A fitter on a ladder opens this part by at least 90° to reach the mains chamber of an outdoor floodlight, and none of its fastenings may drop. Taking the hinge axis and the mid-plane as datum, two fixed lugs 9.4 mm wide and 4.5 mm in radius stand 75 mm to each side, with 5 mm pins reaching 8 mm inward from their inner faces, put in last; the chamber's 2.2 mm wall encloses 102.5 × 202 mm with 34 mm corners, starting 23.5 mm forward, and its seal tops out 1.5 mm above the axis and needs 1 mm of squeeze. Two bosses with M5 threads end 2.5 mm above the axis, 131 mm forward and 95 mm out, switch blades (seat 51.5 mm forward, 43 mm left of the mid-plane seen from the hinge and 2.5 mm above the axis, two M3 screws 32 mm apart fore and aft) and an earth lug (seat 50.5 mm forward, 70 mm right and 0.5 mm below the axis, one M4 screw) sit inside, 50 mm dials turn 79.5 mm forward and 25 mm below the axis, and the yearly need is 20,000.

It has to be stiff, weatherproof and free of loose parts. I die cast it in A380 aluminium as an open shell with 2.3 mm walls, then drill, tap and powder coat it.

A rib 2.8 mm wide follows the chamber wall and ends 0.5 mm above the hinge axis, which gives the seal its 1 mm squeeze. The cover's screw bosses land on the body's bosses at the same moment and act as the stop. Their floors are 2.3 mm thick and tapped M5, so a screw with a waisted shank passes through the thread and then hangs captive.

At each lug, the inner cheek has a 5.3 mm slot that hooks under the pin. The slot is open toward the back, so the die forms it without a slide. A web 0.3 mm above the lug stops the cover from dropping off the pin. The side edges are cut back to a 26.2 mm radius round the dials.

CAD program (FreeCAD, mm):

```python
"""Cover, closed, in the coordinates of the floodlight's head.

x runs from the head's nose to its hinged tail, so forward is -x; y runs across from the mid-plane, z from the glass side toward the back.
The hinge axis lies at x = 348.5, z = 36.5.
"""

import math
import FreeCAD as App
import Part
from FreeCAD import Vector

PIVOT_X = 269
PIVOT_Z = 11.5
COVER_WALL = 2.3
DRAFT = 1.5
LENGTH, HALF = 337, 123.5
PLAN = [(0, 0), (0, 25), (0, 62), (3, 92), (8, 110), (26, 120), (60, 121.5), (150, HALF), (255, HALF), (297, HALF), (323, 116), (335, 97), (LENGTH, 55), (LENGTH, 0)]
LEVELS = [  # control rows of the back: nose x, z; tail x, z; half width; how far the skin faces up there
    (0, 1.5, LENGTH, 21.5, HALF, 0),
    (0.5, 13, 336.5, 33, 123, 5),
    (8, 28, 335.5, 43.5, 122, 25),
    (30, 42, 330, 50.5, 112, 65),
    (90, 47, 305, 53, 78, 88)]
HINGE_X, HINGE_Y, HINGE_Z, HINGE_R = 348.5, 75, 36.5, 7
SEAM_Z, SEAM_RISE, SEAM_GAP = 19, 296, 0.6
SEAM = [(209, 60), (210, 41), (214, 28), (221, 21), (231, SEAM_Z)]
BAY, BAY_R, CURB_T, CURB_Z = (222.5, 325, 101), 34, 2.2, 34
SEAL_T = 4
SEAL_SQUEEZE = 1
COVER_SCREWS, COVER_SEAT = [(217.5, -95), (217.5, 95)], 39  # outside the seal; the bosses meet and set its squeeze
BLADES = (297, -43, 39)
ISOLATOR_PITCH = 32
COVER_EARTH = (298, 70, 36)
BLADE_SEATS = [(BLADES[0] + s * ISOLATOR_PITCH / 2, BLADES[1], BLADES[2]) for s in (-1, 1)]
HOOD_W = 24
LUG_R = 4.5
LUG_PLAY = 0.5
WEB_PLAY = 0.3
SHOULDER_D, SHOULDER_L, WAVE_ROOM = 5, 8, 0.7
LUG_W = HOOD_W - 2 * (SHOULDER_L - WAVE_ROOM)
DIAL_D = 50
PITCH = {2.5: 0.45, 3: 0.5, 4: 0.7, 5: 0.8, 8: 1.25, 12: 1.5, 20: 1.5}
UP = Vector(0, 0, 1)
COVER_THREADS = [(3, p, UP, 8) for p in BLADE_SEATS] + [(4, COVER_EARTH, UP, 9)]
CAPTIVE_THREADS = [(5, (x, y, COVER_SEAT), UP, COVER_WALL + 2) for x, y in COVER_SCREWS]
SLOPE = math.tan(math.radians(DRAFT))


def outline(nose_x, nose_z, tail_x, tail_z, half):
    """The head's outline on the plane through a nose point and a tail point."""

    def place(point, side):
        x, y = point
        return Vector(
            nose_x + (tail_x - nose_x) * x / LENGTH,
            side * half * y / HALF,
            nose_z + (tail_z - nose_z) * x / LENGTH,
        )

    # PLAN controls a clamped cubic B-spline
    knots = [float(k) for k in range(len(PLAN) - 2)]
    mults = [4] + [1] * (len(knots) - 2) + [4]
    edges = []
    for side in (-1, 1):
        curve = Part.BSplineCurve()
        curve.buildFromPolesMultsKnots([place(p, side) for p in PLAN], mults, knots, False, 3)
        edges.append(curve.toShape())
    return Part.Wire(edges)


def seam_z(x):
    """Behind the pivots the seam rises toward the hinge's axis."""
    return SEAM_Z + (HINGE_Z - SEAM_Z) * (x - SEAM_RISE) / (HINGE_X - SEAM_RISE)


def dome(wall=0):
    """The back of the head above its widest line, or the room inside a wall."""
    rows = []
    for nose_x, nose_z, tail_x, tail_z, half, facing in LEVELS:
        inset, drop = wall * math.cos(math.radians(facing)), wall * math.sin(math.radians(facing))
        rows.append((nose_x + inset, nose_z - drop, tail_x - inset, tail_z - drop, half - inset))
    if wall:
        rows[0] = (wall - 0.4, -8, LENGTH - wall + 0.2, 13, HALF - wall + 0.2)
    blends = [[math.comb(4, i) * (k / 12) ** i * (1 - k / 12) ** (4 - i) for i in range(5)] for k in range(13)]
    sections = [
        outline(*(sum(b * c for b, c in zip(blend, column)) for column in zip(*rows)))
        for blend in blends
    ]
    return Part.makeLoft(sections, True, False, False, 8)


def behind_seam(shift=0):
    """The cover's share of the head."""
    curve = [Vector(x + shift, 0, z + shift) for x, z in SEAM]
    front = Part.BSplineCurve()
    front.interpolate(Points=curve, InitialTangent=Vector(0.04, 0, -1), FinalTangent=Vector(1, 0, 0))
    rest = Part.makePolygon([
        curve[-1],
        Vector(SEAM_RISE, 0, SEAM_Z + shift),
        Vector(SEAM_RISE + 90, 0, seam_z(SEAM_RISE + 90) + shift),
        Vector(SEAM_RISE + 90, 0, curve[0].z),
        curve[0],
    ])
    face = Part.Face(Part.Wire([front.toShape()] + rest.Edges))
    reach = HALF + 20
    return face.extrude(Vector(0, reach, 0)).fuse(face.extrude(Vector(0, -reach, 0)))


def block(size, radius, z0, z1, grow=0, taper=DRAFT):
    """A round-cornered block that narrows from z0 to z1; a negative taper widens it."""
    x0, x1, half = size
    centres = [
        (x1 - radius, half - radius),
        (x0 + radius, half - radius),
        (x0 + radius, radius - half),
        (x1 - radius, radius - half),
    ]

    def section(out, z):
        arcs = [
            Part.makeCircle(radius + out, Vector(x, y, z), UP, 90 * i, 90 * i + 90)
            for i, (x, y) in enumerate(centres)
        ]
        edges = []
        for arc, following in zip(arcs, arcs[1:] + arcs[:1]):
            edges.append(arc)
            edges.append(Part.makeLine(arc.valueAt(arc.LastParameter), following.valueAt(following.FirstParameter)))
        return Part.Wire(edges)

    end = grow - abs(z1 - z0) * math.tan(math.radians(taper))
    return Part.makeLoft([section(grow, z0), section(end, z1)], True, True)


def post(seat, d, length):
    """A boss that widens from its seat; a negative length runs down."""
    return Part.makeCone(d / 2, d / 2 + abs(length) * SLOPE, abs(length), Vector(*seat), Vector(0, 0, length))


def drill_size(d, length):
    """Diameter and full depth of the hole under a thread."""
    return round(d - PITCH[d], 1), length + 2.5 * PITCH[d]


def tapped(d, at, along, length):
    core, depth = drill_size(d, length)
    drill = Part.makeCylinder(core / 2, depth, Vector(*at), along)
    tip = Part.makeCone(core / 2, 0, 0.3 * core, Vector(*at) + along * depth, along)
    return bore(d, at, along, length).fuse(drill).fuse(tip)


def bore(d, at, along, depth):
    return Part.makeCylinder(d / 2, depth + 1, Vector(*at) - along, along)


def pivot_disc(side, y, radius, length):
    return Part.makeCylinder(radius, length, Vector(PIVOT_X, side * y, PIVOT_Z), Vector(0, side, 0))


def prism(points, direction):
    return Part.Face(Part.makePolygon(points + points[:1])).extrude(direction)


def knuckle_draft(y, width):
    """A bar along x whose sides draw both ways from the hinge's height."""
    points = [
        Vector(LENGTH - 12, y + s * (width / 2 - abs(z) * SLOPE), HINGE_Z + s * z)
        for s in (1, -1) for z in (-30, 0, 30)
    ]
    return prism(points, Vector(40, 0, 0))


def hinge_slot(side):
    """Seat of the shoulder screw in the inner cheek, cast open toward the back."""
    r = SHOULDER_D / 2 + 0.15
    y = side * (HINGE_Y - LUG_W / 2)
    left, right = Vector(HINGE_X - r, y, HINGE_Z), Vector(HINGE_X + r, y, HINGE_Z)
    arc = Part.Arc(left, Vector(HINGE_X, y, HINGE_Z - r), right).toShape()
    sides = Part.makePolygon([
        right,
        Vector(HINGE_X + r + 2, y, HINGE_Z + 50),
        Vector(HINGE_X - r - 2, y, HINGE_Z + 50),
        left,
    ])
    return Part.Face(Part.Wire([arc] + sides.Edges)).extrude(Vector(0, -side * (SHOULDER_L + 3), 0))


def hinge_hood(side):
    y, half = side * HINGE_Y, LUG_W / 2 + LUG_PLAY
    y0 = y - HOOD_W
    root = [Vector(x, y0, seam_z(x) + SEAM_GAP) for x in (LENGTH - 9, LENGTH + 1)]
    low, high = Vector(HINGE_X, y0, HINGE_Z - HINGE_R), Vector(HINGE_X, y0, HINGE_Z + HINGE_R)
    under = Part.makePolygon(root + [Vector(LENGTH + 4, y0, HINGE_Z - HINGE_R), low])
    arc = Part.Arc(low, Vector(HINGE_X + HINGE_R, y0, HINGE_Z), high).toShape()
    over = Part.makePolygon([high, Vector(LENGTH - 9, y0, HINGE_Z + HINGE_R), root[0]])
    hood = Part.Face(Part.Wire(under.Edges + [arc] + over.Edges)).extrude(Vector(0, 2 * HOOD_W, 0))
    hood = hood.common(knuckle_draft(y, HOOD_W))
    # room for the lug, under a web that keeps the cover on its screws
    web_z = HINGE_Z + LUG_R + WEB_PLAY
    lug_room = prism(
        [
            Vector(LENGTH, y + across, web_z + up)
            for across, up in [(-half + 0.15, 0), (-half - 0.25, -15), (half + 0.25, -15), (half - 0.15, 0)]
        ],
        Vector(25, 0, 0),
    )
    mouth = Part.makeBox(15, 2 * half, 20, Vector(HINGE_X, y - half, HINGE_Z - 10))
    return hood.cut(lug_room).cut(mouth).cut(hinge_slot(side))


def cover_room():
    rib_z = CURB_Z + SEAL_T - SEAL_SQUEEZE
    rib = block(BAY, BAY_R, rib_z, 60, CURB_T + 0.3, -DRAFT).cut(block(BAY, BAY_R, rib_z, 60, -0.3))
    room = dome(COVER_WALL).cut(rib)
    for d, at, *_ in COVER_THREADS:
        room = room.cut(post(at, 2 * d + 1, 20))
    for x, y in COVER_SCREWS:
        room = room.cut(post((x, y, COVER_SEAT), 13.5, 15))
    return room


def cover_casting():
    cover = dome()
    for side in (-1, 1):  # brows over the pivot bosses
        cover = cover.fuse(pivot_disc(side, HALF - 11, DIAL_D / 2 + 3.2, 12))
    cover = cover.common(behind_seam(SEAM_GAP))
    for side in (-1, 1):
        cover = cover.fuse(hinge_hood(side))
    cover = cover.cut(cover_room())
    for side in (-1, 1):
        cover = cover.cut(pivot_disc(side, HALF - 12, DIAL_D / 2 + 1.2, 20))
    for x, y in COVER_SCREWS:
        cover = cover.cut(post((x, y, COVER_SEAT + COVER_WALL), 9.5, 15))
    return cover


cover = cover_casting()
for thread in COVER_THREADS:
    cover = cover.cut(tapped(*thread))
for hole in CAPTIVE_THREADS:
    cover = cover.cut(bore(*hole))

result = cover.removeSplitter()
Part.show(result)
```
